This is the steel rotor of a single-vane air actuator; rubber will be moulded over its middle. Zero is the middle of the chamber, which is 34 bore and 31 long.

Over the rubber, the hub is 12.5 diameter and the vane 6 thick. Allow 2.5 of rubber between steel and chamber at the vane's three free edges.

Bearings of 8 mm bore start at ±19.5 and ask for a shoulder of at least 9.6 diameter; total end float 0.1. O-rings for a 10.5 shaft sit at ±17.2; their bore is 10.1 before the shaft enters, and their carrier's is 10.7.

The front end, at −48.5, is 8 g7 with a flat 12 long and 1 deep. The rear end, at +34, has one 8 long. Both flats face the way the vane points.

Loads at 10 bar: 3.9 N m and 720 N sideways. The front end also carries 30 N radially or 25 N axially. 5,000 a year.

A blade keyed or welded to a round shaft would put a joint where all the torque passes. At 5,000 a year forging dies pay, so blade and shaft are one piece of 42CrMo4, forged flat, then turned, hardened, ground and plated.

The blade is 4 mm thick, 26 long, and ends 14.5 from the axis. At 10 bar its root sees 6 × 31 × 12²/2 / (26 × 4²) = 32 MPa, and a 2.5 radius eases it into the 10 mm core. The core stays as forged, since rubber covers it.

The O-rings run on ground lands of 10.5. A 20 degree ramp leads up to each land from a 9.7 shoulder, which is smaller than the waiting O-ring's 10.1, so the ring is not cut. The shoulders lie at ±19.45 and give the 0.1 float. Beside each, an undercut 1.3 wide and 0.15 deep clears the grinding wheel's corner, so the bearing seats square.

The part in FreeCAD (millimetres):

```python
"""Vane shaft."""

import math
import FreeCAD as App
import Part
from FreeCAD import Vector

BODY_L = 47.5
SPLIT = 26.5  # the joint face, in the middle of the chamber
BORE_D = 34
CHAMBER_L = 31
BEARING_W = 5
SEAT_L = 9
BEARING_Z = SEAT_L - BEARING_W
O_RING_BORE = 10.5
SHAFT_D, SHAFT_FRONT, SHAFT_REAR = 7.98, 22, 13  # 8 g7 once plated
SHAFT_CHAMFER, CENTRE_D, CENTRE_ANGLE = 0.5, 2.4, 60
FLAT, FLAT_FRONT, FLAT_REAR = 3, 12, 8
LAND_D, END_FLOAT = O_RING_BORE, 0.1  # the O-rings run on these ground lands
ABUTMENT_D, RAMP_ANGLE = 9.7, 20  # a 688 asks for a shoulder of 9.6; the ramp up to the land starts inside the seated O-ring's bore of 10.1
RAMP_L = (LAND_D - ABUTMENT_D) / 2 / math.tan(math.radians(RAMP_ANGLE))
UNDERCUT_W, UNDERCUT_DEPTH = 1.3, 0.15  # for the grinding wheel's corner
CORE_D, BLADE_T, BLADE_ROOT_R = 10, 4, 2.5  # the steel under the rubber, as forged
RUBBER = 2.5
BLADE_L, BLADE_TIP = CHAMBER_L - 2 * RUBBER, BORE_D / 2 - RUBBER
FRONT_END, REAR_END = -SHAFT_FRONT - SPLIT, BODY_L + SHAFT_REAR - SPLIT
LAND_END = CHAMBER_L / 2 + BEARING_Z - END_FLOAT / 2


def half_section(points):
    """A section to revolve about z, from (r, z) corners."""
    corners = [Vector(r, 0, z) for r, z in points]
    return Part.Face(Part.makePolygon(corners + corners[:1]))


def shaft_end_profile(end):
    """(r, z) of one end of the shaft, from its centre hole over journal, undercut, shoulder, ramp and land to the blade."""
    way, r = math.copysign(1, end), SHAFT_D / 2
    centre = CENTRE_D / 2 / math.tan(math.radians(CENTRE_ANGLE / 2))
    shoulder, journal = way * LAND_END, way * (LAND_END + UNDERCUT_W)
    return [(0, end - way * centre), (CENTRE_D / 2, end), (r - SHAFT_CHAMFER, end), (r, end - way * SHAFT_CHAMFER), (r, journal),
            (r - UNDERCUT_DEPTH, journal), (r - UNDERCUT_DEPTH, shoulder), (ABUTMENT_D / 2, shoulder), (LAND_D / 2, shoulder - way * RAMP_L),
            (LAND_D / 2, way * BLADE_L / 2)]


def vane_section():
    """The core and its blade, with the root fillets tangent to both, at the blade's front end."""
    z, core_r, half_t = -BLADE_L / 2, CORE_D / 2, BLADE_T / 2
    root_y = half_t + BLADE_ROOT_R
    root_x = math.sqrt((core_r + BLADE_ROOT_R) ** 2 - root_y ** 2)
    angle = math.atan2(root_y, root_x)
    core_x, core_y = core_r * math.cos(angle), core_r * math.sin(angle)
    middle = (angle - 1.5 * math.pi) / 2
    mid_x = root_x + BLADE_ROOT_R * math.cos(middle)
    mid_y = root_y + BLADE_ROOT_R * math.sin(middle)

    blade = [Vector(root_x, -half_t, z), Vector(BLADE_TIP, -half_t, z), Vector(BLADE_TIP, half_t, z), Vector(root_x, half_t, z)]
    core_top, core_bottom = Vector(core_x, core_y, z), Vector(core_x, -core_y, z)
    edges = [Part.LineSegment(a, b).toShape() for a, b in zip(blade, blade[1:])]
    edges += [
        Part.Arc(blade[3], Vector(mid_x, mid_y, z), core_top).toShape(),
        Part.Arc(core_top, Vector(-core_r, 0, z), core_bottom).toShape(),
        Part.Arc(core_bottom, Vector(mid_x, -mid_y, z), blade[0]).toShape(),
    ]
    return Part.Face(Part.Wire(edges))


shaft = vane_section().extrude(Vector(0, 0, BLADE_L))
for end in (FRONT_END, REAR_END):
    section = half_section([*shaft_end_profile(end), (0, math.copysign(BLADE_L / 2, end))])
    shaft = shaft.fuse(section.revolve(Vector(0, 0, 0), Vector(0, 0, 1), 360))
shaft = shaft.removeSplitter()
for z, length in ((FRONT_END, FLAT_FRONT), (REAR_END - FLAT_REAR, FLAT_REAR)):
    shaft = shaft.cut(Part.makeBox(SHAFT_D, SHAFT_D, length, Vector(FLAT, -SHAFT_D / 2, z)))

result = shaft.removeSplitter()
Part.show(result)
```
